This plate closes the top of a round gripper body, Ø125, and holds three sliding jaws down. The datum is the body's top face and axis.

- Jaws at 90, 210 and 330°, each moving 13 mm outward. Shoulders 0.04 below the datum, as running play, and 26.9 wide; neck 16 wide and 7.5 high, its inner end going from radius 25 to 38; behind it a rib 16 wide and 3.5 high, starting at radius 8.5 when closed
- M8 threads below: six on a 102 mm circle, 22.5° to each side of each jaw; three on a 45 mm circle at 30, 150 and 270°. All take countersunk screws to DIN 965, heads 14.5 wide and 4 high
- Must stay open from above: M8 cap screws on a 114 mm circle at 30, 150 and 270°, and switch grooves at 12.4 and 287.6°, outside radius 51.9
- Load: each jaw's tail lifts with 1.2 kN at 8 bar, about 4 kN if one jaw is stopped alone
- Fingers pass just above; no gap over 1 mm beside the necks
- 400 a year

The tails try to lift the plate, so it is 7075-T6, 6 mm thick, with three of its nine screws close to the centre, between the tails. The 4 kN case still needs a test.

At 6 mm the jaw necks stand 1.5 mm proud, which keeps fingers off the plate. The countersunk heads lie 0.4 mm below the surface for the same reason.

Each slot is 17.5 mm wide, 0.75 mm clear on each side of the neck, and ends at radius 22. The open jaw's tail is then at 21.5, still under the plate. A recess 3.8 mm high runs on under the plate for the rib and leaves 2.2 mm above it.

Two wide cut-outs down to radius 48.7 each free a mounting screw and a switch groove; a 16 mm notch frees the third screw. The plate is milled, drilled and recessed first, then screwed down through its own holes so that the whole outline can be cut in one set-up.

The part in build123d (millimetres):

```python
"""Cover."""

import math
from build123d import *

JAW_ANGLES = (90, 210, 330)
MOUNT_ANGLES = (30, 150, 270)
BODY_D = 125
COVER_T, COVER_BEVEL_H, COVER_BEVEL_ANGLE = 6, 1.5, 30
COVER_BEVEL_W = COVER_BEVEL_H / math.tan(math.radians(COVER_BEVEL_ANGLE))
COVER_SLOT_W, COVER_SLOT_END, COVER_SLOT_FILLET = 17.5, 22, 2.5
RIB_WAY_START, RIB_WAY_H = 7, 3.8  # each slot runs on under the cover, over the jaw's rib
SLOT_MOUTH_FILLET, SCALLOP_MOUTH_FILLET = 1.5, 0.5
SCALLOP_R, SCALLOP_ANGLE, SCALLOP_FILLET = 48.7, 44, 7
SCALLOP_ANGLES = (MOUNT_ANGLES[0], MOUNT_ANGLES[2])  # wide cut-outs, over a mounting pocket and a switch groove
RIM_NOTCH_ANGLE, RIM_NOTCH_W = MOUNT_ANGLES[1], 16  # over the third pocket alone
INNER_PCD, OUTER_PCD, OUTER_OFFSET = 45, 102, 22.5
SCREW_D = 8
SCREW_HEAD_H = 4
SCREW_SINK, SCREW_HOLE, COUNTERSINK_D = 0.4, 8.5, 15
COUNTERSINK_DEPTH = SCREW_SINK + SCREW_HEAD_H - (COUNTERSINK_D - SCREW_D) / 2  # down to where the cone begins
ON_BASE = (Align.CENTER, Align.CENTER, Align.MIN)
OUTWARD = (Align.MIN, Align.CENTER)


def polar(radius, angle):
    return radius * math.cos(math.radians(angle)), radius * math.sin(math.radians(angle))


def turned(angles):
    return [Rot(0, 0, angle) for angle in angles]


INNER_SPOTS = [polar(INNER_PCD / 2, a) for a in MOUNT_ANGLES]
OUTER_SPOTS = [polar(OUTER_PCD / 2, a + side * OUTER_OFFSET) for a in JAW_ANGLES for side in (-1, 1)]
SCREW_SPOTS = INNER_SPOTS + OUTER_SPOTS


def revolved(points, rounded=(), radius=0, datum=0):
    """A solid of revolution about Z from its half section, as (radius, height) points; some corners are rounded, and the height datum becomes z = 0."""
    with BuildPart() as solid:
        with BuildSketch(Plane.XZ.shift_origin((0, 0, -datum))) as section:
            Polygon(*points, align=None)
            if rounded:
                fillet([section.vertices().sort_by_distance(corner)[0] for corner in rounded], radius)
        revolve(axis=Axis.Z)
    return solid.part


def scallop():
    """One cut-out of the cover's rim, about +X."""
    half = SCALLOP_ANGLE / 2
    with BuildSketch() as cut:
        Polygon((0, 0), polar(BODY_D * 0.6, -half), polar(BODY_D * 0.6, half), align=None)
        Circle(SCALLOP_R, mode=Mode.SUBTRACT)
        fillet([v for v in cut.vertices() if abs(abs(v.Y) - polar(SCALLOP_R, half)[1]) < 0.01], SCALLOP_FILLET)
    return cut.sketch


def cover_outline():
    r = BODY_D / 2
    cut_out = scallop()
    with BuildSketch() as outline:
        Circle(r)
        with Locations(*turned(SCALLOP_ANGLES)):
            add(cut_out, mode=Mode.SUBTRACT)
        with Locations(Rot(0, 0, RIM_NOTCH_ANGLE)):
            with Locations((SCALLOP_R + RIM_NOTCH_W, 0)):
                SlotCenterToCenter(RIM_NOTCH_W, RIM_NOTCH_W, mode=Mode.SUBTRACT)
        with Locations(*turned(JAW_ANGLES)):
            with Locations((COVER_SLOT_END, 0)):
                RectangleRounded(r, COVER_SLOT_W, COVER_SLOT_FILLET, align=OUTWARD, mode=Mode.SUBTRACT)
        slot_half, notch_half = (math.degrees(math.asin(width / 2 / r)) for width in (COVER_SLOT_W, RIM_NOTCH_W))
        mouths = ((JAW_ANGLES, slot_half, SLOT_MOUTH_FILLET), (SCALLOP_ANGLES, SCALLOP_ANGLE / 2, SCALLOP_MOUTH_FILLET), ([RIM_NOTCH_ANGLE], notch_half, SCALLOP_MOUTH_FILLET))
        for angles, half, radius in mouths:
            fillet([outline.vertices().sort_by_distance(polar(r, a + side * half))[0] for a in angles for side in (-1, 1)], radius)
    return outline.sketch


r = BODY_D / 2
outline = cover_outline()
bevel = revolved([(r + COVER_BEVEL_W, COVER_T - 2 * COVER_BEVEL_H), (r + COVER_BEVEL_W, COVER_T), (r - COVER_BEVEL_W, COVER_T)])
with BuildPart() as cover:
    extrude(outline, amount=COVER_T)
    add(bevel, mode=Mode.SUBTRACT)
    with BuildSketch():
        with Locations(*turned(JAW_ANGLES)):
            with Locations((RIB_WAY_START, 0)):
                RectangleRounded(COVER_SLOT_END, COVER_SLOT_W, COVER_SLOT_FILLET, align=OUTWARD)
    extrude(amount=RIB_WAY_H, mode=Mode.SUBTRACT)
    with Locations(*[(x, y, COVER_T - COUNTERSINK_DEPTH) for x, y in SCREW_SPOTS]):
        Cylinder(COUNTERSINK_D / 2, COVER_T, align=ON_BASE, mode=Mode.SUBTRACT)
        CounterSinkHole(SCREW_HOLE / 2, COUNTERSINK_D / 2, depth=COVER_T, counter_sink_angle=90)

result = cover.part
```
